- Carries the contents of an earthed mains servo box; 200 yearly.
- Datum: centre of underside; x lengthwise, y up, z across (mm).
- Cabinet: M5 threads at x±71, z±72.
- M5 screws from below: board posts x−54/88, z±72; transformer x25, z±39.5.
- Left end: two sinks 39 deep, M4 at y7/119, z±5.5/±65.5; air leaves between each one's feet.
- Right end (y,z): D-sub 28.8×11.4 (10.5,54.5), narrow side down, locks ±16.65; inlet 28×20 (32,−15), M3 ±20; fuse M12 (25,−60), flats 11 high; studs Ø4 (36,24), (115,−45); fan Ø57 (109,0), M4 on 50 square; lamps (71.2,−28/−18); trimmers (72.4,−2/8/18/28); motor plug 24×17 (75.7,−50).
- Board, x−60 to 106 at y66, enters sideways, 4 left of its seat.
- Cover: inside 160.6 wide, roof y145; M3 at x−80/60, y9.5 each side, and x±101.5, z±50 above.
- Loads: 100 N inward at y139, either end; 60 N on inlet.

Nearly everything fastens to the base or the ends, so one U of 1.2 mm DC01 steel, laser cut and folded, carries it all. Zinc plating keeps the earth contacts conducting.

The 100 N push decides the top. A free wall would see 100 x 137 / (160 x 1.2² / 6) = about 357 MPa at its fold, beyond DC01's yield. A 12 mm lip on each end takes two M3 clinch nuts and passes the push into the cover.

The length is 217 mm. That leaves 1.3 mm between the board and the right wall, and 8.3 mm between the board and the sinks' fins, enough for the 4 mm shift. The side flanges are only 16 mm high, so the board slides in above them. Slits 2 mm wide at their ends run 0.5 mm past the bend, which frees each flange to fold.

The D-sub opening starts 2.4 mm above the bend, two thicknesses, so folding does not distort it. Fourteen slots of 3 x 20 mm let the air out behind the sinks.

CAD program (CadQuery, mm):

```python
"""Chassis."""

import math

import cadquery as cq

T = 1.2
BEND_R = T
BEND_OUT = BEND_R + T
LENGTH, WIDTH = 217, 160
DEPTH = 145
WALL = LENGTH / 2
INNER = WALL - T
LIP, LIP_LENGTH = 12, 154  # ties each end wall to the cover
LIP_SCREWS = [(i * (WALL - 7), k * 50) for i in (-1, 1) for k in (-1, 1)]
FLANGE_LENGTH = 192
FLANGE_HEIGHT = 16
RELIEF_WIDTH = 2
RELIEF_DEPTH = BEND_OUT + 0.5  # the slit runs past the bend
CLEAR = {3: 3.4, 4: 4.3, 5: 5.5}
CLINCH_HOLE = {3: 4.2, 5: 6.4}
COVER_SCREWS = [(x, 9.5) for x in (-80, 60)]  # uneven, so that the cover fits one way round
VENT, VENT_PITCH = (20, 3), 7
SPAN_X, SPAN_Z, PILLAR_SHIFT = 142, 144, 17
INSERTS = [(i * SPAN_X / 2, k * SPAN_Z / 2) for i in (-1, 1) for k in (-1, 1)]
PILLARS = [(x + PILLAR_SHIFT, z) for x, z in INSERTS]
CORE_X, FRAME_SPAN = 25, 79
FRAME_SCREWS = [(CORE_X, k * FRAME_SPAN / 2) for k in (-1, 1)]
DSUB = (10.5, 54.5)  # its cut-out stays two thicknesses from the bend
DSUB_CUTOUT = (28.8, 11.4)
LOCK_SPAN = 33.3
LOCK_HOLE = 3.1
LOCKS = [(DSUB[0], DSUB[1] + k * LOCK_SPAN / 2) for k in (-1, 1)]
FUSE = (25, -60)
FUSE_THREAD = 12
FUSE_FLATS, FUSE_PLAY = 11, 0.3  # flats keep the holder from turning with its cap
INLET, INLET_CUTOUT, INLET_SPAN = (32, -15), (28, 20), 40  # IEC 60320 C14
INLET_SCREWS = [(INLET[0], INLET[1] + k * INLET_SPAN / 2) for k in (-1, 1)]
EARTH, EARTH_D = (36, 24), 4
WALL_BOND = (115, -45)
LAMP_Z, LAMP_HOLE, LAMP_AXIS = (-28, -18), 4.5, 3
TRIMMER_Z, TRIMMER_HOLE, TRIMMER_AXIS = (-2, 8, 18, 28), 4.5, 4.2  # each hole guides the tool onto a screw just behind it
MOTOR_Z, MOTOR_WINDOW = -50, (24, 17)  # for a 4-way 5.08 mm pluggable terminal
FAN = (109, 0)
FAN_BORE = 57
FAN_SPAN = 50
FAN_SCREWS = [(FAN[0] + i * FAN_SPAN / 2, FAN[1] + k * FAN_SPAN / 2) for i in (-1, 1) for k in (-1, 1)]
SINK_Z, SINK_SPAN, SINK_SCREW_Y = (-35.5, 35.5), 60, 7
SINK_ROWS = 112
SINK_Y = SINK_SCREW_Y + SINK_ROWS / 2
SINK_HOLES = [(i * SINK_SPAN / 2, k * SINK_ROWS / 2) for i in (-1, 1) for k in (-1, 1)]
SINK_SCREWS = [(SINK_Y + y, z + x) for z in SINK_Z for x, y in SINK_HOLES]
WALL_VENTS = [(16, z + i * VENT_PITCH) for z in SINK_Z for i in range(-3, 4)]  # air outlets between each sink's feet
PILLAR_LENGTH = 65
BOARD_T = 2
BOARD_Y = T + PILLAR_LENGTH
BOARD_TOP = BOARD_Y + BOARD_T
TRIMMERS = [(BOARD_TOP + TRIMMER_AXIS, z) for z in TRIMMER_Z]
MOTOR = (BOARD_TOP + MOTOR_WINDOW[1] / 2 - 1, MOTOR_Z)
LAMPS = [(BOARD_TOP + LAMP_AXIS, z) for z in LAMP_Z]
BASE_HOLES = [(CLINCH_HOLE[5], INSERTS), (CLEAR[5], PILLARS + FRAME_SCREWS)]
RIGHT_HOLES = [(LOCK_HOLE, LOCKS), (CLINCH_HOLE[3], INLET_SCREWS), (EARTH_D, [EARTH, WALL_BOND]), (LAMP_HOLE, LAMPS),
               (TRIMMER_HOLE, TRIMMERS), (FAN_BORE, [FAN]), (CLEAR[4], FAN_SCREWS)]


def channel(wp, width, height):
    """Section of a bent U by its outside sizes, its back on the x axis."""
    w = width / 2
    return (
        wp.moveTo(-w, height)
        .lineTo(-w, BEND_OUT)
        .tangentArcPoint((BEND_OUT, -BEND_OUT))
        .lineTo(w - BEND_OUT, 0)
        .tangentArcPoint((BEND_OUT, BEND_OUT))
        .lineTo(w, height)
        .lineTo(w - T, height)
        .lineTo(w - T, BEND_OUT)
        .tangentArcPoint((-BEND_R, -BEND_R))
        .lineTo(BEND_OUT - w, T)
        .tangentArcPoint((-BEND_R, BEND_R))
        .lineTo(T - w, height)
        .close()
    )


def d_shape(wp, width, height, r=2.5):
    """D-sub outline with flanks at 10 degrees, narrow side toward -y."""
    w, h = width / 2 - r, height / 2 - r
    narrow = w - 2 * h / math.tan(math.radians(80))
    return wp.polyline([(-narrow, -h), (narrow, -h), (w, h), (-w, h)]).close().offset2D(r)


def right_wall():
    """Sketch x is the height on the wall, sketch y runs across the case."""
    return cq.Workplane("YZ", origin=(INNER, 0, 0))


body = channel(cq.Workplane("XY"), LENGTH, DEPTH - RELIEF_DEPTH).extrude(WIDTH / 2, both=True)

# lips
top = cq.Workplane("XY", origin=(0, DEPTH, 0))
lips = (
    channel(top.transformed(rotate=(0, 0, 180)), LENGTH, LIP)
    .extrude(LIP_LENGTH / 2, both=True)
    .cut(cq.Workplane("XY", origin=(0, DEPTH, 0)).box(LENGTH - 2 * LIP, LIP, LIP_LENGTH))
)
body = body.union(lips)
body = body.cut(
    cq.Workplane("XZ", origin=(0, DEPTH, 0)).pushPoints(LIP_SCREWS).circle(CLINCH_HOLE[3] / 2).extrude(T)
)

# room for the flanges, and their relief slits
room = (
    cq.Workplane("XZ")
    .pushPoints([(0, -WIDTH / 2), (0, WIDTH / 2)])
    .rect(FLANGE_LENGTH, 2 * BEND_OUT)
    .extrude(-T)
)
slits = (
    cq.Workplane("XZ")
    .rarray(FLANGE_LENGTH + RELIEF_WIDTH, WIDTH, 2, 2)
    .rect(RELIEF_WIDTH, 2 * RELIEF_DEPTH)
    .extrude(-T)
    .edges("|Y")
    .fillet(RELIEF_DEPTH - BEND_OUT)
)
body = body.cut(room).cut(slits)
body = body.union(channel(cq.Workplane("ZY"), WIDTH, FLANGE_HEIGHT).extrude(FLANGE_LENGTH / 2, both=True))

for d, places in BASE_HOLES:
    body = body.cut(cq.Workplane("XZ").pushPoints(places).circle(d / 2).extrude(-T))

for d, places in RIGHT_HOLES:
    body = body.cut(right_wall().pushPoints(places).circle(d / 2).extrude(T))
fuse = (
    right_wall()
    .moveTo(*FUSE)
    .circle((FUSE_THREAD + FUSE_PLAY) / 2)
    .extrude(T)
    .intersect(right_wall().moveTo(*FUSE).rect(FUSE_FLATS + FUSE_PLAY, 2 * FUSE_THREAD).extrude(T))
)
dsub = d_shape(
    right_wall().transformed(offset=(DSUB[0], DSUB[1], 0), rotate=(0, 0, -90)), *DSUB_CUTOUT
).extrude(T)
body = body.cut(fuse).cut(dsub)
for place, (width, height) in ((INLET, INLET_CUTOUT), (MOTOR, MOTOR_WINDOW)):
    body = body.cut(right_wall().moveTo(*place).rect(height, width).extrude(T).edges("|X").fillet(1.5))

sink_screws = (
    cq.Workplane("YZ", origin=(-WALL, 0, 0)).pushPoints(SINK_SCREWS).circle(CLEAR[4] / 2).extrude(T)
)
wall_vents = cq.Workplane("YZ", origin=(-WALL, 0, 0)).pushPoints(WALL_VENTS).slot2D(*VENT).extrude(T)
body = body.cut(sink_screws).cut(wall_vents)

body = body.cut(
    cq.Workplane("XY").pushPoints(COVER_SCREWS).circle(CLINCH_HOLE[3] / 2).extrude(WIDTH, both=True)
)

result = body
```
